In a finger lock, a small servo pulls and pushes a slider through a bent wire. The slider runs inside a case; this part sits on top and gives the wire its hold.

Datum: on the case's roof, at the middle of the slider's key. y points away from the servo, z up.

- Key: 4 × 4 mm, top at z = 1.2, with a hole for a 1.6 mm thread-forming screw in its middle.
- Wire: 1.2 mm thick, bent at 1.2 mm centreline radius. It comes from above and behind, goes down at x = 1, y = −3.4, and its end turns back toward the servo. It swings about 9 degrees in plan, from 5 to 14 degrees off the y axis, and runs toward +x on its way to the servo.
- The hold must be about 2.35 mm above the roof, with little play.
- Travel: 0.2 mm back, 2.3 mm forward, without rubbing on the roof.
- The servo's seat ends at y = −7.
- Force: up to 15 N while a lock is set or drawn.
- 100 a year.

The wire needs a hole that its bend can be threaded through, yet that holds it closely. I leave a bridge 1.5 mm thick between two notches and drill it 1.3 mm. Countersinks from both sides leave a land of only 0.4 mm, so the bend passes the bridge. At 15 N the land sees 15 / (1.2 × 0.4) = 31 MPa, which nylon stands for the short time of a stall.

The notches are 2.4 mm wide, twice the wire, so it can swing. The lower one opens toward the servo for the wire's end. It runs 0.7 mm past the eye's middle, to y = −2.7: the wire reaches 0.6 mm while it is threaded and still 0.5 mm once it is hooked, so it would jam in a notch that ended at 0.4 mm. This leaves a wall of 0.55 mm to the key's recess.

A recess 4.3 mm square and 1 mm deep fits over the key and keeps the head from turning. The push and pull go through the screw, which has 0.1 mm of room all round in its 1.8 mm hole, where the key has 0.15 mm. It presses on 1.1 mm of nylon with 15 / (1.6 × 1.1) = 8.5 MPa, which is slight. The underside clears the roof by 0.2 mm. The back face is at y = −6.4, which leaves 0.4 mm to the servo's seat at full retreat. The top slopes down from the back as a wedge.

Sintered PA12 forms the notches directly; only the eye is drilled to size.

The model, in CadQuery:

```python
"""Slider head. The brief's datum lies at (0, 50, 6.5) here; the axes point the same way."""

import cadquery as cq

PLAY = 0.2  # under the head
ROOM = 0.15  # round the key
CLEAR_D = 1.8
CASE_R = 6.5
HORN_T = 1.5
LINK_HOLE = 1.3
LINK_LAND = 0.4
LINK_AT = (1, 46.6)  # middle of the wire's eye
NOTCH_REACH = 0.7  # of the lower notch, past the eye's middle; the wire takes 0.6 while it is threaded
HEAD_W, HEAD_Y, HEAD_WEDGE, HEAD_SCREW_Y, HEAD_TOP = 6, (43.6, 48.3), (11, 9.4), 50, 8.8
KEY_W, KEY_L, KEY_H, TAB_TOP = 4, 4, 1, 9.6  # the head's seat on the slider, and its bridge for the wire


def wire_eye(at):
    """A hole for the wire, countersunk from both sides so that a bend can be threaded through; at: its top."""
    sink = (HORN_T - LINK_LAND) / 2
    r = LINK_HOLE / 2
    return (
        cq.Workplane("XZ", origin=at)
        .polyline([(0, 0), (r + sink, 0), (r, -sink), (r, sink - HORN_T), (r + sink, -HORN_T), (0, -HORN_T)])
        .close()
        .revolve(360, (0, 0), (0, 1))
    )


low, nose_y, (x, y) = CASE_R + PLAY, HEAD_SCREW_Y + KEY_L / 2 + 1.1, LINK_AT
head = (
    cq.Workplane("YZ", origin=(-HEAD_W / 2, 0, 0))
    .polyline([
        (HEAD_Y[0], low),
        (nose_y, low),
        (nose_y, HEAD_TOP),
        (HEAD_Y[1], HEAD_TOP),
        (HEAD_Y[1], HEAD_WEDGE[1]),
        (HEAD_Y[0], HEAD_WEDGE[0]),
    ])
    .close()
    .extrude(HEAD_W)
    .edges("|Z and >Y")
    .fillet(1.5)
)

# The wire hooks round a bridge between two notches
notch = LINK_HOLE + HORN_T - LINK_LAND
upper_notch = cq.Workplane("XY", origin=(x, HEAD_Y[0], TAB_TOP)).box(
    notch, HEAD_Y[1] - HEAD_Y[0], HEAD_WEDGE[0] - TAB_TOP, centered=(True, False, False)
)
lower_notch = cq.Workplane("XY", origin=(x, HEAD_Y[0], low)).box(
    notch, y + NOTCH_REACH - HEAD_Y[0], TAB_TOP - HORN_T - low, centered=(True, False, False)
)
head = head.cut(upper_notch).cut(lower_notch).cut(wire_eye((x, y, TAB_TOP)))

seat = cq.Workplane("XY", origin=(0, HEAD_SCREW_Y, low))
key = seat.rect(KEY_W + 2 * ROOM, KEY_L + 2 * ROOM).extrude(KEY_H)
screw = seat.circle(CLEAR_D / 2).extrude(HEAD_TOP - low)
head = head.cut(key).cut(screw)

result = head
```
